Two equal lids, turned half round to each other, close the top of a pool robot over its debris baskets. Datum: centre of the deck's top; x toward the lid's end, z up.

- Hinge: two snap clips, 5.3 mm bore, 18 long, at x 15.5, y ±155, z 4. It opens past 90 degrees.
- Seat: a recess in the shell, to x 172 and y ±181.5, corners 25. Its floor arches along x, radius 587, crown at z 10. It is open to x 148 and y ±176, and has a slot for the hook at x 156 to 169.5, 18 wide.
- Keep free: the water outlet, radius 38 round the datum, and, with a lid open, a slide switch 16 wide and 8 high at y 80 to 124.
- Latch: a bar with its underside at z -22 and outer edge at x 162.5, in a 15 mm window; a button moves it 4 mm inward.
- Baskets rise to an arch of radius 597 only with their grips, within y ±41, crown at z 20.2, and their tabs, at y ±152.5 to ±160, crown at z 19.5. All else on them stays below z -20. The shut lid keeps them down.
- Air must escape as the robot sinks.
- Sun, chlorine. 40,000 a year.

One injection moulding in ASA, which stands sun, includes hinge and hook, so the lid needs no other parts. Its 2.5 mm wall arches 0.3 mm above the baskets, which therefore can't lift when it is shut. Two inside ribs, at y ±58, stiffen it.

The hinge pins are 5 mm across. Lugs hold each one on both sides of its clip, and a window in the lid's edge makes room for the clip. The mould's parting steps up to the pins.

The hook is 12 mm wide, with a barb of 2.8 mm that reaches 2.3 mm behind the latch bar. The button's 4 mm clears it with 1.7 mm to spare. A slide in the mould forms the barb.

The hinge edge has a bay round the outlet. When the lid stands open, that edge swings over the middle of the deck, where the switch is, so it is scooped out there. The scoops are on both sides, because the same lid serves either end. A slit behind each of the two deepest lets air out.

The model, in build123d:

```python
"""Lid. Heights count from the ground: the deck's top, the brief's datum, lies at z 213."""

import math
from build123d import *

DRAFT = 0.6  # usual draft of the mouldings
SHUT_OFF = 3  # draft of the faces on which a mould's halves slide shut
WALL = 2.5
CORNER = 1.2
ROOF_Z, ROOF_R, RECESS = 226, 590, 3
LID_PLAN = (172, 181.5, 1250, 6000, 25)
MOUTH_Y = 176
LID_X, LID_RISE, LID_CROWN, LID_GAP = 22, 9, 1, 0.6
HINGE_X, HINGE_Z, HINGE_Y, HINGE_PIN_D = 15.5, 217, 155, 5
CLIP_L = 18
HINGE_WINDOW = 25
SCOOPS = [(87, 110, 7, 7.5), (108, 121, 9.5, 16), (176.5, 190, 4, 4)]  # from y, to y, into the lid, down from its top
BUTTON_Z = 174
BUTTON_PLAN = (21.5, 20, 70, 70, 10)
HOOK_X, HOOK_W, HOOK_BARB = 163, 12, 2.8
CATCH_Z = BUTTON_Z + BUTTON_PLAN[1] - 3.7
DECK_Z = 213
OUTLET_R = 38


def slope(length, draft=DRAFT):
    return abs(length) * math.tan(math.radians(draft))


def oblong(x0, x1, y0, y1, r=0.0):
    return [(x0, y0, r), (x1, y0, r), (x1, y1, r), (x0, y1, r)]


def outline(corners, z=0.0, inset=0.0):
    """A closed wire through corners (x, y, radius), anticlockwise, moved inward by inset."""
    points, bends = [Vector(x, y, z) for x, y, _ in corners], []
    for k, p in enumerate(points):
        a, b = (p - points[k - 1]).normalized(), (points[(k + 1) % len(points)] - p).normalized()
        turn = math.atan2(a.cross(b).Z, a.dot(b))
        inward = Vector(-a.Y - b.Y, a.X + b.X).normalized()
        p, way = p + inward * (inset / math.cos(turn / 2)), math.copysign(1, turn)
        r = max(corners[k][2] - way * inset, 0.2) if corners[k][2] else 0
        reach = r * math.tan(abs(turn) / 2)
        bends.append((p - a * reach, p + inward * (way * r * (1 / math.cos(turn / 2) - 1)), p + b * reach))
    edges = []
    for (start, middle, end), following in zip(bends, bends[1:] + bends[:1]):
        if (end - start).length > 1e-6:
            edges.append(Edge.make_three_point_arc(start, middle, end))
        if (following[0] - end).length > 1e-6:
            edges.append(Edge.make_line(end, following[0]))
    return Wire(edges)


def drafted(corners, z0, z1, inset=0.0, draft=DRAFT):
    """A prism that has its outline at z0 and narrows toward z1."""
    return Solid.make_loft([outline(corners, z0, inset), outline(corners, z1, inset + slope(z1 - z0, draft))], ruled=True)


def prism(corners, plane, start, end, inset=0.0):
    """An outline on a plane, carried straight along that plane's normal."""
    return Solid.extrude(plane * Face(outline(corners, start, inset)), plane.z_dir * (end - start))


def above(edges, z):
    return edges.filter_by(lambda edge: min(v.Z for v in edge.vertices()) > z)


def rounded(room, end, r=CORNER):
    """The room inside a moulding, with the edges round its top (-1) or its bottom (0) rounded."""
    return room.solid().fillet(r, room.faces().sort_by(Axis.Z)[end].edges())


def half_section(*points):
    """Half the section of a round piece, as (radius, z)."""
    return Face(Wire.make_polygon([(r, 0, z) for r, z in points]))


def peg(d, root, tip, draft=DRAFT, lead=0.0):
    """A boss or core pin along z, d across at its tip; lead widens a hole's mouth."""
    r, way = d / 2 + slope(tip - root, draft), math.copysign(1, tip - root)
    mouth = [(r + lead, root), (r, root + way * lead)] if lead else [(r, root)]
    return Solid.revolve(half_section((0, root), *mouth, (d / 2, tip), (0, tip)), 360, Axis.Z)


def rod(d, z0, z1):
    return peg(d, z0, z1, 0)


def bowed_arcs(a, b, end_r, side_r, corner_r):
    """One quarter of a rectangle with bowed sides: (centre, radius, first angle, last angle) of its end, corner and side."""
    end, side = Vector(a - end_r, 0), Vector(0, b - side_r)
    span, way = (side - end).length, (side - end).normalized()
    along = ((end_r - corner_r) ** 2 - (side_r - corner_r) ** 2 + span ** 2) / (2 * span)
    corner = end + way * along + Vector(-way.Y, way.X) * math.sqrt((end_r - corner_r) ** 2 - along ** 2)
    first, last = (math.atan2((corner - c).Y, (corner - c).X) for c in (end, side))
    return [(end, end_r, 0, first), (corner, corner_r, first, last), (side, side_r, last, math.pi / 2)]


def bowed(plan, z, inset=0.0):
    """A rectangle with bowed sides and round corners, in eight arcs."""
    on = lambda c, r, t: (c.X + (r - inset) * math.cos(t), c.Y + (r - inset) * math.sin(t))
    end, corner, side = bowed_arcs(*plan)
    (x0, y0), (x1, y1), (x2, y2) = on(*corner[:3]), on(*corner[:2], (corner[2] + corner[3]) / 2), on(*corner[:2], corner[3])
    half = [(x0, -y0), on(*end[:3]), (x0, y0), (x1, y1), (x2, y2), on(*side[:2], side[3]), (-x2, y2), (-x1, y1)]
    points = [Vector(k * x, k * y, z) for k in (1, -1) for x, y in half]
    return Wire([Edge.make_three_point_arc(points[k], points[k + 1], points[(k + 2) % 16]) for k in range(0, 16, 2)])


def bowed_prism(plan, z0, z1, inset=0.0, draft=1.0):
    return Solid.make_loft([bowed(plan, z0, inset), bowed(plan, z1, inset + slope(z1 - z0, draft))], ruled=True)


ALONG_Y = Plane(origin=(0, 0, 0), x_dir=(1, 0, 0), z_dir=(0, -1, 0))  # sketches in x and z


def under_roof(rise, crown=0.0, reach=260):
    """All that lies under the arched top of the body, raised by rise, and by crown in the middle."""
    r = ROOF_R + rise
    edge = r + crown * (1 - (reach / LID_PLAN[1]) ** 2)
    top = Edge.make_three_point_arc((0, -reach, edge), (0, 0, r + crown), (0, reach, edge)) if crown else Edge.make_line((0, -reach, r), (0, reach, r))
    section = Face(Wire([top, *Wire.make_polygon([(0, reach, edge), (0, reach, 300), (0, -reach, 300), (0, -reach, edge)], close=False).edges()]))
    return Solid.revolve(section.rotate(Axis.Y, -45), 90, Axis.Y).translate((0, 0, ROOF_Z - ROOF_R))


def lid_edge():
    """The hinge edge in plan, with its bay round the outlet."""
    x, r, turn = LID_X - 0.3, OUTLET_R + 0.2, math.radians(45)
    apex = r / math.cos(turn)
    return [(x, -250, 0), (250, -250, 0), (250, 250, 0), (x, 250, 0), (x, (apex - x) / math.tan(turn), 7), (apex, 0, r), (x, (x - apex) / math.tan(turn), 7)]


def lid_body(inset=0.0):
    """The front lid as a solid, or the room inside it."""
    low, high = 190, 240
    return bowed_prism(LID_PLAN, low, high, LID_GAP + inset, DRAFT) & drafted(lid_edge(), low, high, inset) & under_roof(LID_RISE - inset, LID_CROWN)


def lid_notches(grow=0.0):
    """Scoops in the hinge edge, which leave room over the slide switch when the lid is open; the outermost pair lies over the shell's seat instead."""
    top = ROOF_Z + LID_RISE + LID_CROWN - 1
    return [drafted(oblong(10, LID_X + deep + grow, *sorted((k * (a - grow), k * (b + grow))), 1 + grow), top + 5, top - down - grow, draft=2) for a, b, deep, down in SCOOPS for k in (-1, 1)]


def lid_hinge_wall():
    return drafted(oblong(0, OUTLET_R + 8, 0.5 - MOUTH_Y, MOUTH_Y - 0.5), 240, DECK_Z + 0.6, draft=SHUT_OFF)


def lid_windows():
    """Room for the hinge clips, and a slit behind each deep scoop that lets the air out as the robot sinks."""
    start, end, deep, _ = SCOOPS[1]
    slits = [drafted(oblong(LID_X + deep - 1.6, LID_X + deep + 4.4, y - 1.8, y + 1.8), DECK_Z, ROOF_Z + 5.8, draft=SHUT_OFF) for y in (-(start + end) / 2, (start + end) / 2)]
    return [drafted(oblong(LID_X - 0.7, LID_X + 5, y - HINGE_WINDOW / 2, y + HINGE_WINDOW / 2), DECK_Z, HINGE_Z + 8, -0.1, SHUT_OFF) for y in (-HINGE_Y, HINGE_Y)] + slits


with BuildPart() as lid:
    add(lid_body())
    fillet(above(lid.edges(), 195), 2.8)
    add(rounded(lid_body(WALL), -1).cut(*lid_notches(WALL)), mode=Mode.SUBTRACT)
    add(under_roof(0.2 - RECESS) - lid_hinge_wall(), mode=Mode.SUBTRACT)
    add(lid_notches() + lid_windows(), mode=Mode.SUBTRACT)
    inside = under_roof(LID_RISE - 1, LID_CROWN)
    for y in (-58, 58):  # stiffening ribs
        add((drafted(oblong(LID_X + 8, 160, y - 0.9, y + 0.9), 240, 200) & inside) - under_roof(1))
    for y in (-HINGE_Y, HINGE_Y):  # hinge pins, each on two lugs
        pin = [rod(HINGE_PIN_D, -y - 18, -y + 18), *[rod(HINGE_PIN_D + 1.6, *sorted((k * (CLIP_L / 2 + 0.5) - y, k * 18.5 - y))) for k in (-1, 1)]]
        add([ALONG_Y * part.translate((HINGE_X, HINGE_Z, 0)) for part in pin])
        for a in (-y - 18, -y + 13.6):
            add(prism(oblong(HINGE_X, LID_X + 1.5, HINGE_Z - 2, HINGE_Z + 2), ALONG_Y, a, a + 4.4))
        for k in (-1, 1):  # ribs that frame the window
            add(drafted(oblong(LID_X - 1.8, LID_X + 1.5, *sorted((y + k * (HINGE_WINDOW / 2 + 1.3), y + k * (HINGE_WINDOW / 2 + 3.7))), 0.5), HINGE_Z + 1, ROOF_Z + LID_RISE - 3))
    hook = [(HOOK_X, CATCH_Z), (HOOK_X - HOOK_BARB, CATCH_Z), (HOOK_X - HOOK_BARB, CATCH_Z - 1), (HOOK_X + 0.6, CATCH_Z - 6.2), (HOOK_X + 2.2, CATCH_Z - 6.2), (HOOK_X + 2.6, 215), (HOOK_X - 0.2, 215)]
    add(prism([(x, z, 0) for x, z in hook], ALONG_Y, -HOOK_W, HOOK_W) & drafted(oblong(150, 175, -HOOK_W / 2, HOOK_W / 2), 216, 180) & inside)

result = lid.part
```
